A servo motor needs 12,000 shafts a year to carry its rotor at 4,500 rpm, with 18 N m peaks and 800 N across the middle of the output end. Stations run rearward from the flange face: a standard 24 k6 end from -50 to 0, with M8 centre thread and an 8 x 7 x 40 key; a 30 mm bearing at 13 to 26, which must hold the shaft both ways; a fixed brake with a 43 mm bore at 28 to 58; a brake hub, bore 36.02 mm, at 59.2 to 70.5, with a 0.5 mm shim behind it; a rotor core between end plates, bores 36.05 and 36 mm, at 75.5 to 127.5, with a tab 3.94 x 1.2 mm; a 20 mm bearing at 133 to 147. At 152 a tongue 3 mm long, and 3.24 mm wide over slit ears that spring, drives the encoder. Hub goes on from the front, core from the rear.

The seats must run true to each other, so I turn the shaft from C45 bar and grind them all between centres. The grinder's points need 60°: in a 90° mouth the front one would bear only on the thread's edge, and without a centre the rear end couldn't be held. So the front thread's 11 mm mouth is cut at 60°, and the rear end has a centre DIN 332 A 2.5 x 5.3. The slot is milled across that centre after grinding; the tongue's ears grip 5 to 7 mm from the axis, clear of its mouth.

- A 41 mm collar at 71 to 75.5 is the stop for both the brake hub and the core. The two seats beside it are 36.08 mm, a press fit for each.
- The neck through the brake is 35 mm. The hub slides over it freely, and the fixed bore stays at least 3.4 mm away.
- A shoulder at 26 and a circlip groove ending at 13 trap the front bearing.
- The core's keyway is 1.5 mm deep and runs out at the rear, so the tab can enter.
- A slot 3.2 mm wide and deep across the rear end takes the tongue.

At the key, 18 N m gives 16 x 18,000 / (π x 20³) = 11 MPa. At the 23.4 mm undercut by the flange, 800 N x 25 mm bends it with 16 MPa. Both are low for C45, so the bearing and core seats set the diameters.

The part in FreeCAD (millimetres):

```python
"""Shaft."""

from math import cos, radians, sin, tan

import FreeCAD as App
import Part
from FreeCAD import Vector

FRONT_LEN = 56.5
RING_LEN = 22
SHEET, SHEETS = 0.5, 92  # the press counts sheets to height, and each stack is baked to 46 +-0.25
STACK_LEN = SHEET * SHEETS
RING_AT = FRONT_LEN
STACK_AT = RING_AT + RING_LEN
REAR_AT = STACK_AT + STACK_LEN
LEAD = 0.5  # lead-in of seats and spigots
FIRM = 0.08
TAP_DRILL = {2.5: 2.05, 3: 2.5, 4: 3.3, 5: 4.2, 6: 5, 8: 6.8}
FRONT_BEARING = (30, 55, 13)  # 6006
FRONT_BEARING_AT, BRAKE_AT = 13, 28
REAR_BEARING = (20, 47, 14)  # 6204
REAR_BEARING_Z = 8.5
CORE_BORE = 36
CORE_KEY_W = 4
CORE_KEYWAY = 1.5
PLATE_T = 3
SHAFT_END_D, SHAFT_END = 24, 50  # IEC 60072, k6
UNDERCUT_W, UNDERCUT_DEPTH, UNDERCUT_R = 2.5, 0.3, 0.8  # DIN 509 E
KEY_W, KEY_H, KEY_LEN, KEY_SUNK, KEY_FROM = 8, 7, 40, 4, -45  # DIN 6885 A
CENTRE_THREAD, CENTRE_DEPTH, CENTRE_DRILLED = 8, 19, 25  # DIN 332 D M8
REAR_CENTRE_D, REAR_CENTRE_MOUTH, REAR_CENTRE_DRILLED = 2.5, 5.3, 4.6  # DIN 332 A 2.5 x 5.3
CENTRE_ANGLE = 60  # fits the grinder's points
CLIP_GROOVE_D, CLIP_T = 28.6, 1.5  # DIN 471
NECK_SHAFT_D, COLLAR_D, COLLAR_AT, REAR_STEP_D = 35, 41, 71, 26
TAIL_D, TAIL_END, TONGUE_W, TONGUE_SLOT = 16, 152, 3.2, 3.2
BRAKE_LEN = 30
BRAKE_GAP = 0.3
ARMATURE_AT = BRAKE_AT + BRAKE_LEN + BRAKE_GAP


def section(profile):
    """Lines of a round piece's section, through corners (r, z), to revolve about z."""
    return Part.makePolygon([Vector(r, 0, z) for r, z in profile])


def revolved(wire):
    """The round piece about z that has a closed wire as half of its section."""
    return Part.Face(wire).revolve(Vector(0, 0, 0), Vector(0, 0, 1), 360)


def tube(bore, outside, start, end):
    return revolved(section([(bore / 2, start), (outside / 2, start), (outside / 2, end), (bore / 2, end), (bore / 2, start)]))


def drilling(*steps, mouth, angle):
    """What drills take out from z = 0 toward +z: steps (diameter, depth), a mouth that opens at an angle, a 140 degree point."""
    profile = [(0, 0), (mouth / 2, 0)]
    top = (mouth - steps[0][0]) / 2 / tan(radians(angle / 2))
    for d, depth in steps:
        profile += [(d / 2, top), (d / 2, depth)]
        top = depth
    profile += [(0, top + steps[-1][0] / 2 * tan(radians(20))), (0, 0)]
    return revolved(section(profile))


def keyway(floor, start, end, width, height):
    """A round-ended slot along z, from x = floor outward."""
    r = width / 2
    a, b = Vector(floor, -r, start + r), Vector(floor, -r, end - r)
    c, d = Vector(floor, r, end - r), Vector(floor, r, start + r)
    wire = Part.Wire([
        Part.LineSegment(a, b).toShape(),
        Part.Arc(b, Vector(floor, 0, end), c).toShape(),
        Part.LineSegment(c, d).toShape(),
        Part.Arc(d, Vector(floor, 0, start), a).toShape(),
    ])
    return Part.Face(wire).extrude(Vector(height, 0, 0))


REAR_BEARING_AT = REAR_AT + REAR_BEARING_Z
FRONT_SHOULDER, PLATE_AT, HUB_SEAT_AT = FRONT_BEARING_AT + FRONT_BEARING[2], STACK_AT - PLATE_T, ARMATURE_AT - 0.5
SEAT_R, JOURNAL_R, REAR_JOURNAL_R = (CORE_BORE + FIRM) / 2, FRONT_BEARING[0] / 2 + 0.005, REAR_BEARING[0] / 2 + 0.005
UNDERCUT_FLOOR = SHAFT_END_D / 2 - UNDERCUT_DEPTH
SHAFT_FRONT = [(UNDERCUT_FLOOR + UNDERCUT_R, 0), (JOURNAL_R - 1, 0), (JOURNAL_R, 1.5), (JOURNAL_R, FRONT_SHOULDER),
               (NECK_SHAFT_D / 2, FRONT_SHOULDER), (NECK_SHAFT_D / 2, HUB_SEAT_AT - 1.5), (SEAT_R, HUB_SEAT_AT), (SEAT_R, COLLAR_AT), (COLLAR_D / 2, COLLAR_AT), (COLLAR_D / 2, PLATE_AT)]
SHAFT_REAR = [(TAIL_D / 2 - LEAD, TAIL_END), (TAIL_D / 2, TAIL_END - LEAD), (TAIL_D / 2, REAR_BEARING_AT + REAR_BEARING[2] + 1), (REAR_JOURNAL_R - 0.4, REAR_BEARING_AT + REAR_BEARING[2] + 1),
              (REAR_JOURNAL_R, REAR_BEARING_AT + REAR_BEARING[2]), (REAR_JOURNAL_R, REAR_BEARING_AT), (REAR_STEP_D / 2, REAR_BEARING_AT), (REAR_STEP_D / 2, REAR_AT + PLATE_T + 2),
              (SEAT_R - LEAD, REAR_AT + PLATE_T + 2), (SEAT_R, REAR_AT + PLATE_T + 0.5), (SEAT_R, PLATE_AT)]
UNDERCUT = [(SHAFT_END_D / 2, -UNDERCUT_W), (UNDERCUT_FLOOR, UNDERCUT_DEPTH / tan(radians(15)) - UNDERCUT_W), (UNDERCUT_FLOOR, -UNDERCUT_R)]
CLIP_GROOVE_W, CENTRE_MOUTH = CLIP_T + 0.1, 11
CORE_KEYWAY_FROM, CORE_KEYWAY_TO = STACK_AT - CORE_KEY_W / 2, REAR_AT + PLATE_T + 2

shaft_end = section([(0, -SHAFT_END), (SHAFT_END_D / 2 - 1, -SHAFT_END), (SHAFT_END_D / 2, 1 - SHAFT_END), *UNDERCUT])
undercut_arc = Part.Arc(
    Vector(UNDERCUT_FLOOR, 0, -UNDERCUT_R),
    Vector(UNDERCUT_FLOOR + UNDERCUT_R * (1 - cos(radians(45))), 0, UNDERCUT_R * (sin(radians(45)) - 1)),
    Vector(UNDERCUT_FLOOR + UNDERCUT_R, 0, 0),
).toShape()
body = section([*SHAFT_FRONT, *SHAFT_REAR[::-1], (0, TAIL_END), (0, -SHAFT_END)])
shaft = revolved(Part.Wire(shaft_end.Edges + [undercut_arc] + body.Edges))

shaft = shaft.cut(tube(CLIP_GROOVE_D, COLLAR_D, FRONT_BEARING_AT - CLIP_GROOVE_W, FRONT_BEARING_AT))

centre = drilling((CENTRE_THREAD, CENTRE_DEPTH), (TAP_DRILL[CENTRE_THREAD], CENTRE_DRILLED), mouth=CENTRE_MOUTH, angle=CENTRE_ANGLE)
centre.translate(Vector(0, 0, -SHAFT_END))
shaft = shaft.cut(centre)

shaft = shaft.cut(keyway(SHAFT_END_D / 2 - KEY_SUNK, KEY_FROM, KEY_FROM + KEY_LEN, KEY_W, KEY_H))
# clocks the two packs of the core, and runs out at the rear
shaft = shaft.cut(keyway(SEAT_R - CORE_KEYWAY, CORE_KEYWAY_FROM, CORE_KEYWAY_TO + CORE_KEY_W, CORE_KEY_W, 2 * CORE_KEYWAY))

# holds the rear end for grinding, before the slot is milled across it
rear_centre = drilling((REAR_CENTRE_D, REAR_CENTRE_DRILLED), mouth=REAR_CENTRE_MOUTH, angle=CENTRE_ANGLE)
rear_centre.Placement = App.Placement(Vector(0, 0, TAIL_END), App.Rotation(Vector(1, 0, 0), 180))
shaft = shaft.cut(rear_centre)

# drives the encoder's coupling
shaft = shaft.cut(Part.makeBox(2 * TAIL_D, TONGUE_W, 2 * TONGUE_SLOT, Vector(-TAIL_D, -TONGUE_W / 2, TAIL_END - TONGUE_SLOT)))

result = shaft.removeSplitter()
Part.show(result)
```
